In a slicer's sloping chute, this part rides down behind the food, holds it and pushes it to the knife. It slides and swings on a 10 mm rod parallel to the slope, between lugs 19 and 396 mm in front of the knife plane. The lower lug's face is drafted, and stands at 19.3 mm where it is 12.5 mm below the rod's axis. The chute's floor lies 20 mm below the rod's axis at 40 mm to its side, and falls away at 5°; food is up to 230 mm wide. Grooves 10 mm wide run down the floor every 15 mm, and one of the ribs between them has its middle 128.5 mm to the side of the rod. A handle with an M10 stud stands parallel to the rod, 94 mm to the side and 17 mm above it, seated 50 mm in front of the knife plane at the lowest position. For loading, the part swings back 140° and must rest there on the chute's rear wall, 5 mm thick, whose inner face is 13.5 mm beyond the rod and whose top is 5 mm below it. People lean on the handle with 100 N, and the part must never touch the knife. Wet food; 1,500 a year.

Plate, teeth, boss and stops come out of one gravity die in A356, whose weight also helps the feed. A clear food-grade coat covers it.

The plate is 8 mm thick, with 18 pyramid teeth 4.5 mm high. With the boss against the lower lug, their tips stay 6.8 mm from the knife plane, which leaves room for the parts to give.

The handle is 95 mm from the rod, so a short boss would jam. This one is 100 mm long, bored 14 mm for a plastic bush at each end, 85 mm apart between centres. At friction 0.2 the drag is 2 x 0.2 x 95 / 85 = 0.45 of the push. With 25 mm between bushes it would be 1.5. A 4 mm plastic pin in the lower edge carries the plate 2 mm above the floor.

Swung back, a cast hook meets the wall's outside and a heel meets its inside, so that they take a push on the handle as a couple and it does not pry at the rod. The heel's 9 mm radius has its centre 4.8 mm beyond and 1.8 mm below the rod's axis. It ends 0.3 mm short of the wall's inner top edge, which leaves room for the castings' spread and little for the rod to bend. With the centre 3.7 mm beyond and 2.6 mm below, the heel would stop 1.1 mm short, and the rod would have to bend that far first.

The model, in CadQuery:

```python
"""End weight, drawn at its lowest position.

The origin is the knife's centre: z runs up the slope from the knife plane, x toward the chute's rear wall.
The rod's axis lies at x 184, y -73.
"""

from math import acos, atan2, cos, degrees, hypot, radians, sin, tan
import cadquery as cq

PITCH = {3: 0.5, 4: 0.7, 5: 0.8, 6: 1, 8: 1.25, 10: 1.5, 16: 1.5}
POINT = 0.3  # a drill's point, per diameter
CHUTE_N, CHUTE_FRONT, CHUTE_V, CHUTE_T, CHUTE_RISE, CHUTE_REAR = 3, -94, -120, 6, 5, 203
ROD_U = 184
ROD_V = -73
LUGS = ((CHUTE_N, 19), (396, 412))
WEIGHT_T = 8
WEIGHT_BOSS = 100
HANDLE_AT = (90, -56)
HANDLE_N = 50
WEIGHT_SWING = 140
WEIGHT_NECK, HEEL_AT, HOOK_AT = 9, (4.8, -1.8), (CHUTE_REAR - ROD_U - 0.25, -20)  # heel and hook: from the rod, with the weight swung back
GLIDE_U, GLIDE_D, GLIDE_L, GLIDE_H = 55.5, 4, 10, 2  # the weight slides on a plastic pin, on a rib of the chute


def polar(r, angle):
    return r * cos(radians(angle)), r * sin(radians(angle))


def hole(start, along, d, depth, wide, long=None):
    """depth: of the full diameter. wide, long: of the reamed or tapped part."""
    long = long or depth - 0.5
    outline = [(0, -1), (wide / 2, -1), (wide / 2, long), (d / 2, long), (d / 2, depth), (0.005, depth + POINT * d), (0, depth + POINT * d)]
    tool = cq.Workplane("XZ").polyline(outline).close().revolve(360, (0, 0, 0), (0, 1, 0))
    return tool.val().moved(cq.Location(cq.Plane(origin=start, normal=along)))


def tapped(start, along, m, length):
    return hole(start, along, round(m - PITCH[m], 1), length + 2 * PITCH[m], m, length)


def chute_floor(u):
    return CHUTE_V + CHUTE_T + (u - CHUTE_FRONT) * tan(radians(CHUTE_RISE))


def swung(u, v):
    """A point given from the rod, with the weight swung back."""
    (x1, y1), (x2, y2) = polar(u, WEIGHT_SWING), polar(v, WEIGHT_SWING + 90)
    return ROD_U + x1 + x2, ROD_V + y1 + y2


WEIGHT_N = LUGS[0][1] + 0.3
FLOOR_UP = polar(1, 90 + CHUTE_RISE)
GLIDE_AT = (GLIDE_U + FLOOR_UP[0] * GLIDE_H, chute_floor(GLIDE_U) + FLOOR_UP[1] * GLIDE_H, WEIGHT_N - WEIGHT_T / 2)
GLIDE_HOLE = hole(GLIDE_AT, (*FLOOR_UP, 0), 3.7, GLIDE_L - GLIDE_H + 0.5, GLIDE_D - 0.1)
WEIGHT_HOLES = [
    hole((ROD_U, ROD_V, WEIGHT_N + WEIGHT_BOSS), (0, 0, -1), 13.75, WEIGHT_BOSS + 2, 14),
    tapped((*HANDLE_AT, HANDLE_N), (0, 0, -1), 10, 15),
    GLIDE_HOLE,
]


def arm_outline():
    """Neck from the rod to the handle, with the hook and the heel."""
    handle_r = 11.5
    du, dv = HANDLE_AT[0] - ROD_U, HANDLE_AT[1] - ROD_V
    axis = degrees(atan2(dv, du))
    spread = degrees(acos((WEIGHT_NECK - handle_r) / hypot(du, dv)))

    def on_rod(angle):
        x, y = polar(WEIGHT_NECK, angle)
        return ROD_U + x, ROD_V + y

    def on_handle(angle):
        x, y = polar(handle_r, angle)
        return HANDLE_AT[0] + x, HANDLE_AT[1] + y

    neck = (
        cq.Workplane("XY")
        .moveTo(*on_rod(axis - spread))
        .lineTo(*on_handle(axis - spread))
        .threePointArc(on_handle(axis), on_handle(axis + spread))
        .lineTo(*on_rod(axis + spread))
        .threePointArc(on_rod(axis + 180), on_rod(axis - spread))
        .close()
    )

    # swung back, hook and heel straddle the chute's rear wall, so that the stop doesn't pry the rod
    u, v = HOOK_AT
    hook = [swung(*p) for p in ((u + 3, 10), (u, v), (u + 9, v), (u + 27, 24), (u + 3, 10))]
    root, tip, back = [cq.selectors.NearestToPointSelector((*swung(*p), 0)) for p in ((u + 2, 2), (u, v), (u + 9, v))]
    return (
        cq.Sketch()
        .face(neck.val())
        .polygon(hook)
        .push([swung(*HEEL_AT)])
        .circle(WEIGHT_NECK)
        .reset()
        .clean()
        .vertices(root + tip + back)
        .fillet(2)
        .reset()
    )


def end_weight_casting():
    """Toothed plate on an arm."""
    face = WEIGHT_N - WEIGHT_T
    corners = [(u, chute_floor(u) + GLIDE_H) for u in (-80, 144)] + [(144, -52), (88, -12), (-50, -12), (-80, -45)]
    outline = cq.Sketch().polygon([*corners, corners[0]]).vertices().fillet(10).reset()
    plate = cq.Workplane("XY", origin=(0, 0, WEIGHT_N)).placeSketch(outline).extrude(-WEIGHT_T, taper=3)
    teeth = (
        cq.Workplane(cq.Plane(origin=(0, 0, face), xDir=(1, 0, 0), normal=(0, 0, -1)))
        .center(30, 64)
        .rarray(32, 24, 6, 3)
        .rect(8, 8)
        .extrude(4.5, taper=36)
    )
    arm = cq.Workplane("XY", origin=(0, 0, WEIGHT_N)).placeSketch(arm_outline()).extrude(11, taper=3)
    rod_boss = cq.Solid.makeCone(12.5, 10.5, WEIGHT_BOSS, cq.Vector(ROD_U, ROD_V, WEIGHT_N))
    handle_boss = cq.Solid.makeCone(14, 13, HANDLE_N - WEIGHT_N, cq.Vector(*HANDLE_AT, WEIGHT_N))
    return plate.union(teeth).union(arm).union(rod_boss).union(handle_boss)


weight = end_weight_casting()
for tool in WEIGHT_HOLES:
    weight = weight.cut(cq.Workplane(obj=tool))

result = weight
```
